A small electric gripper opens by swinging each finger on two parallel links. A sliding yoke in the middle of the hand turns this link, which carries the finger. The knuckle pin is the datum.
- Knuckle pin: 3 mm, fixed in the hand, in a gap 6.4 mm wide.
- Finger pin: 3 mm, in a fork 6.2 mm wide. The finger must move 35 mm sideways, starting with its pin straight ahead of the knuckle; 45 mm between pins gives the right hand length.
- Outer link: also 45 mm between pins and 8 mm wide, its knuckle 12 mm to the outer side of this one and 8 mm behind it. It keeps the finger from tilting.
- Yoke pin: 2.5 mm, moving parallel to the hand's axis, 11 mm to the inner side of the knuckle, from 5.3 mm behind it to 5.3 mm ahead.
- Force: up to 70 N from the yoke; about 20 N at the finger.
- Little play, no lubrication in service. 300 a year.

The link has to swing asin(35 / 45) = 51°. I set its lever so that it stands square to the yoke's path at half swing. It then leans only 25.5° either way, and the yoke pin slides just 1.2 mm along it.

The lever ends in an open fork 2.6 mm wide, 0.1 mm over the pin. The link is milled from 6 mm 6061-T6, because fork and pin holes set the finger's play. Inner corners have 1.2 mm radii for a small cutter. Black anodising gives a hard surface to run on.

At 6 mm thick the link has 0.1 mm each side in the finger's fork. The body is 8 mm wide with holes reamed to 3.05 mm.

The fork's prongs are 1.7 mm thick. At the end of the stroke the pin presses with 70 / cos 25.5° = 78 N, 1.5 mm out from the root: 78 × 1.5 / 2.9 = 40 MPa. At the knuckle, 20 N × 45 mm gives 15 MPa.

The part in CadQuery (millimetres):

```python
"""Drive link. Along y from its knuckle, with a forked lever toward the yoke."""

import math
import cadquery as cq

LINK_L = 45
LINK_W = 8
LINK_T = 6
OPENING = 70
GRIP_LEVER, YOKE_PIN_D, PIN_D = 11, 2.5, 3
FULL_SWING = math.degrees(math.asin(OPENING / 2 / LINK_L))

driven = True

link = (
    cq.Workplane("XY", origin=(0, LINK_L / 2, -LINK_T / 2))
    .slot2D(LINK_L + LINK_W, LINK_W, 90)
    .extrude(LINK_T)
)

if driven:
    fork = (
        cq.Workplane("XY", origin=(GRIP_LEVER + 2, 0, -LINK_T))
        .slot2D(4.6 + YOKE_PIN_D + 0.1, YOKE_PIN_D + 0.1)
        .extrude(2 * LINK_T)
    )
    lever = (
        cq.Workplane("XY")
        .box(GRIP_LEVER + 2.2, 6, LINK_T, centered=(False, True, True))
        .edges("|Z")
        .fillet(0.8)
        .cut(fork)
        .rotate((0, 0, 0), (0, 0, 1), 180 + FULL_SWING / 2)
    )
    link = (
        link.union(lever)
        .edges("|Z")
        .filter(
            lambda e: 3.9 < math.hypot(e.Center().x, e.Center().y) < 8
            and e.Center().x < 0
            and abs(e.Center().y) > 0.1
        )
        .fillet(1.2)
    )

link = (
    link.faces(">Z")
    .workplane(origin=(0, 0, 0))
    .pushPoints([(0, y) for y in (0, LINK_L)])
    .hole(PIN_D + 0.05)
)

result = link
```
